- Spreads the light of one lamp on a toy robot's chest and looks like a round emblem.
- Datum: the lens's centre, on the floor of its recess.
- Recess in the torso: an octagon 19.3 wide and 20.3 high, with its corners cut by 4 mm. The floor is rounded into the wall with a 0.9 mm radius. From there the walls open out toward the front by 0.6°. The housing round it stands about 10 mm above the floor.
- A nick 3 mm wide in the recess's lower wall leaves 0.6 mm of room.
- Lamp: 5 mm in diameter, on the centre, reaching 5.8 above the floor.
- Two 2.9 mm holes through the 1.8 mm floor, 6 to the left and right of centre, open from behind.
- Children pry at it with fingernails, and the toy falls from 0.9 m onto tiles.
- 60,000 a year.

A fingernail must find no way to lift it, so nothing fastens from the front. Two 2.6 x 8 mm tapping screws come through the recess's floor and bite 6.2 mm into bosses inside the lens.

It is tinted polycarbonate for toughness and light, injection moulded as a hollow cap with 1.8 mm walls. Its inside is frosted, to spread the lamp's light. The bosses are 5.4 mm across. At 6 mm from the centre they leave the lamp 0.8 mm each side, and both run out into the side wall. Polycarbonate needs pilot holes of about 0.85 of the screw's diameter, or 2.2 mm. The 2.05 mm that suits ABS is only 0.79 of it, and might split the bosses. The holes are 2.25 mm wide at the mouth and narrow with their draft to 2.12 mm at the screw's tip, which makes 2.2 mm on average. The main hollow's corners are rounded, since polycarbonate cracks from sharp ones.

The outline is 19 x 20 mm, 0.15 mm clear all round at the floor. The draft of both walls opens the gap to about 0.4 mm at the front, and to 0.9 mm at the nick. A nail's edge may enter there, but it finds only smooth walls, and the screws hold the lens. A 0.7 mm chamfer at the seat clears the recess's rounded corner. The flat face stands 11 mm above the floor. A ring 12.5 mm across rises 1 mm from it round a 7 mm domed eye. The eye is hollowed from behind so that it is not a thick lump. Left sharp, this small hollow's corners at 5.4 and 2 mm across could start a crack in a fall, so both are rounded to 0.9 mm. The gate sits underneath, at the nick.

The part in FreeCAD (millimetres):

```python
"""Chest lens. Y points up on the toy and Z out of its chest; the datum, the lens's centre on the recess's floor, lies at (0, 262.5, 42)."""

import math
import FreeCAD as App
import Part
from FreeCAD import Vector

WALL = 1.8
DRAFT = 1.0  # degrees, on the outside, the hollow and its bosses
FINE_DRAFT = 0.6  # degrees, on the pilot holes
LEAD_IN = 0.3
COVE, RIM_BREAK = WALL / 2, 0.7  # the radius of inside corners that take a knock, and the chamfer with which a panel's rim clears it
PILOT_D = 2.25  # at the mouth; with the draft it is about 0.85 of the screw on average, which polycarbonate needs
PILOT_DEEPEST = 20
BOSS_D = 5.4


def across(*corners):
    """The corners and their mirror images about the centre plane."""
    return (*corners, *((-c[0], *c[1:]) for c in corners[::-1] if c[0]))


def slope(degrees):
    return math.tan(math.radians(degrees))


LENS_Z, LENS_SEAT = 262.5, 42
LENS_OUTLINE = across((5.5, LENS_Z - 10), (9.5, LENS_Z - 6), (9.5, LENS_Z + 6), (5.5, LENS_Z + 10))
LENS_TOP, LENS_RING_D, LENS_EYE_D, LENS_PIP = 52, 12.5, 7, 7.6
LENS_SCREWS = across((6, LENS_Z))


def sides(outline):
    """Each side's first corner and outward normal, for an anticlockwise outline."""
    ends = zip(outline, (*outline[1:], outline[0]))
    return [(Vector(*a, 0), Vector(b[1] - a[1], a[0] - b[0], 0).normalize()) for a, b in ends]


def grown(outline, by):
    edges = sides(outline)
    corners = [p + (m + n) * (by / (1 + m.dot(n))) for (_, m), (p, n) in zip(edges[-1:] + edges, edges)]
    return [(c.x, c.y) for c in corners]


def flat_sided(outlines):
    """The solid that some flat faces enclose."""
    return Part.makeSolid(Part.Shell([Part.Face(Part.makePolygon([*outline, outline[0]])) for outline in outlines]))


def prism(outline, start, end, grow=0.0, draft=FINE_DRAFT):
    """An outline drawn out along the pull. It narrows from start to end by the draft; a negative draft widens it."""
    near, far = ([Vector(u, v, h) for u, v in grown(outline, by)] for h, by in ((start, grow), (end, grow - abs(end - start) * slope(draft))))
    return flat_sided([near[::-1], far, *([near[k - 1], near[k], far[k], far[k - 1]] for k in range(len(near)))])


def corner(along, radius):
    """A profile's corner, in the XZ plane."""
    return Vector(radius, 0, along)


def lathed(profile, at, level):
    """A closed profile turned about the pull, at a place and a height."""
    solid = Part.Face(profile).revolve(Vector(0, 0, 0), Vector(0, 0, 1), 360)
    return solid.translated(Vector(at[0], at[1], level))


def spindle(stations, at, level):
    """A solid of revolution through stations of (along, radius)."""
    ends = [(stations[0][0], 0), *stations, (stations[-1][0], 0), (stations[0][0], 0)]
    return lathed(Part.makePolygon([corner(*s) for s in ends]), at, level)


def pilot(at, mouth, end):
    """A screw's pilot hole, with its lead-in."""
    depth, r = min(end - mouth, PILOT_DEEPEST), PILOT_D / 2
    return spindle([(-0.2, r + LEAD_IN + 0.2), (LEAD_IN, r), (depth, r - depth * slope(FINE_DRAFT))], at, mouth)


def rounded(before, point, after, radius):
    """The start, middle and end of the arc that rounds a corner."""
    u, v = (before - point).normalize(), (after - point).normalize()
    half = u.getAngle(v) / 2
    reach = radius / math.tan(half)
    middle = point + (u + v).normalize() * (radius / math.sin(half) - radius)
    return point + u * reach, middle, point + v * reach


centre = (0, LENS_Z)
roof = LENS_TOP + 1 - WALL

# both bosses are tied to the wall, and every corner is rounded
height = roof - LENS_SEAT
near_r, far_r = BOSS_D / 2, BOSS_D / 2 + height * slope(DRAFT)
x, z = LENS_SCREWS[0]
boss = Part.makeCone(near_r, far_r, height, Vector(x, z, LENS_SEAT), Vector(0, 0, 1), 180)
boss = boss.rotated(Vector(x, z, 0), Vector(0, 0, 1), 90)
tie = Part.Face(Part.makePolygon([
    Vector(x, z - near_r, LENS_SEAT),
    Vector(x, z + near_r, LENS_SEAT),
    Vector(x, z + far_r, roof),
    Vector(x, z - far_r, roof),
    Vector(x, z - near_r, LENS_SEAT),
])).extrude(Vector(x, 0, 0))
boss = boss.fuse(tie).removeSplitter()
inside = prism(LENS_OUTLINE, LENS_SEAT, roof, -WALL, DRAFT)
inside = inside.cut(boss).cut(boss.rotated(Vector(*centre, 0), Vector(0, 0, 1), 180))
inside = inside.makeFillet(COVE + 0.2, [
    e for e in inside.Edges
    if e.BoundBox.ZLength > 1 and (abs(e.CenterOfMass.x) > x + 1 or abs(e.CenterOfMass.y - LENS_Z) > BOSS_D)
])
inside = inside.makeFillet(COVE, [e for e in inside.Edges if e.BoundBox.ZMin > roof - 0.01])

# the eye's own hollow, with both its corners rounded
tip, shoulder, skirt, back = corner(1.1, 0), corner(1.1, 1), corner(0.2, 2.7), corner(-2, 2.9)
first = rounded(tip, shoulder, skirt, COVE)
second = rounded(shoulder, skirt, back, COVE)
profile = Part.Wire([
    *Part.makePolygon([second[2], back, corner(-2, 0), tip, first[0]]).Edges,
    Part.Arc(*first).toShape(),
    Part.LineSegment(first[2], second[0]).toShape(),
    Part.Arc(*second).toShape(),
])
behind_eye = lathed(profile, centre, LENS_TOP)

lens = prism(LENS_OUTLINE, LENS_SEAT, LENS_TOP + 1, draft=DRAFT)
lens = lens.makeChamfer(0.8, [e for e in lens.Edges if e.BoundBox.ZMin > LENS_TOP + 0.99])
lens = lens.makeChamfer(RIM_BREAK, [e for e in lens.Edges if e.BoundBox.ZMax < LENS_SEAT + 0.01])

# a ring and the domed eye inside it
rise, run = 2.8 - 1.2, LENS_EYE_D / 2 - 0.5
dome_r = (rise**2 + run**2) / (2 * rise)
half = math.atan2(run, dome_r - rise) / 2
outline = Part.makePolygon([corner(*c) for c in (
    (2.8, 0.5),
    (2.8, 0),
    (0, 0),
    (0, LENS_RING_D / 2 + 0.8),
    (2, LENS_RING_D / 2),
    (2, LENS_RING_D / 2 - 1.2),
    (1.2, LENS_EYE_D / 2 + 0.8),
    (1.2, LENS_EYE_D / 2),
)])
dome = Part.Arc(
    corner(1.2, LENS_EYE_D / 2),
    corner(2.8 - dome_r + dome_r * math.cos(half), 0.5 + dome_r * math.sin(half)),
    corner(2.8, 0.5),
)
ring = lathed(Part.Wire([*outline.Edges, dome.toShape()]), centre, LENS_TOP)
lens = lens.fuse(ring).removeSplitter()

lens = lens.cut(inside).cut(behind_eye)
for p in LENS_SCREWS:
    lens = lens.cut(pilot(p, LENS_SEAT, roof))
lens = lens.fuse(spindle([(0, 1.3), (1.5, 1.2), (1.9, 0.6)], (0, LENS_Z + LENS_PIP), LENS_TOP)).removeSplitter()

result = lens
Part.show(result)
```
